- Four of these hold a drone's two-stroke engine off the firewall, on the corners of a 96 mm square.
- Rear end: against a 2 mm firewall, held by an M6 × 16 screw from behind.
- Front end: a rubber isolator, 25 in diameter and 20 long, with an M6 stud 12 mm long.
- The ignition unit on the firewall is 24 mm deep, and its leads need another 25 mm to bend. The engine's back must therefore stand at least 50 mm from the firewall.
- Side load on each at 3.8 g and full torque: about 90 N, at the isolator's middle. Constant vibration.
- Heat, oil and petrol.
- 240 a year.

The isolator gives 20 of the 50 mm that ignition and leads need, so the standoff must be at least 30 mm long. It is 34 mm, which leaves 4 mm to spare.

It is a plain turned bar of 6061-T6, painted. The 22 mm diameter nearly fills the isolator's 25 mm face and gives the thin firewall a broad seat. Bending is small: 90 N at 44 mm makes 4 N m, or about 4 MPa. That low stress is welcome under endless vibration.

Both ends are tapped M6, 15.5 mm deep. The rear screw enters 14 mm and the isolator's stud 12 mm, so neither bottoms or meets the other. The tapping drill goes right through, which saves a second blind hole and lets swarf out. The edges have 0.5 mm chamfers.

The model, in CadQuery:

```python
"""Engine standoff."""

import cadquery as cq

PITCH = {3: 0.5, 4: 0.7, 5: 0.8, 6: 1, 8: 1.25, 12: 1}
STANDOFF = (22, 34)
STANDOFF_THREAD = 15.5

standoff = (
    cq.Workplane("XY")
    .circle(STANDOFF[0] / 2)
    .extrude(STANDOFF[1])
    .edges("%CIRCLE")
    .chamfer(0.5)
    .faces(">Z")
    .workplane()
    .hole(6 - PITCH[6])
)
for end in ("<Z", ">Z"):
    standoff = standoff.faces(end).workplane().hole(6, STANDOFF_THREAD)

result = standoff
```
